Inside a surge arrester, disc springs press on a stack of ceramic blocks 42 mm across. We need the piece between them: it spreads 3.6 kN evenly over the ceramic, passes 10 kA surges or 16 kA for 0.2 s and keeps the springs central.

Datum is its contact face, against a soft copper disc 41 mm across. The electrode's rim lies 3.5 mm below the datum, round a recess 38.2 mm across. In the recess a folded copper strap carries current round the springs. Its upper leaf starts at 6 mm, is 0.8 mm thick and has an 11.5 mm hole. The springs, 22.5 mm across with an 11.2 mm bore, fill 6.8 to 12.1 mm. The unpierced lower leaf follows.

Nothing solid may stop it before the springs go flat, 0.3 mm on. Film wound tight round stack and piece keeps resin out. Make 6,000 a year.

Force arrives on a ring 22.5 mm across and has to leave over a 41 mm disc, and current takes the same way. That asks for a stiff conductor, so the plate is turned from aluminium 6061-T6 bar.

The flange matches the stack's 42 mm, so the film lies flat over it. It is 3 mm thick, which leaves 0.5 mm above the electrode's rim for 0.3 mm of travel. The 38 mm spigot adds 3 mm, so the plate is 6 mm thick where the springs bear. About 2,520 N acts outside their ring, at a mean lever of 5.1 mm: 2,520 × 5.1 / (71 × 6) = 30 MPa, well below yield.

The spigot enters the recess by 2.5 mm with 0.1 mm clearance all round, and so centres the plate. An 11 mm pin passes through the strap's upper leaf and reaches the last spring's bore. It ends 0.6 mm short of the lower leaf, more than the travel.

CAD program (OpenSCAD, mm):

```openscad
// Pressure plate. Spreads the springs' force over the lowest block; its pin centres springs and shunt.
// z = 0 is the flange's underside; the contact face, the brief's datum, is at z = 3, and the pin points down.

$fn = 96;

BLOCK_D = 42;
PLATE_T = 3;
PLATE_SPIGOT_D = 38;
PLATE_SPIGOT_H = 3;
PLATE_PIN_D = 11;
PLATE_PIN_H = 5.5;

module plate() {
    rotate_extrude()
        polygon([
            [0, PLATE_T],
            [0, -PLATE_SPIGOT_H - PLATE_PIN_H],
            [PLATE_PIN_D / 2, -PLATE_SPIGOT_H - PLATE_PIN_H],
            [PLATE_PIN_D / 2, -PLATE_SPIGOT_H],
            [PLATE_SPIGOT_D / 2, -PLATE_SPIGOT_H],
            [PLATE_SPIGOT_D / 2, 0],
            [BLOCK_D / 2, 0],
            [BLOCK_D / 2, PLATE_T]
        ]);
}

plate();
```
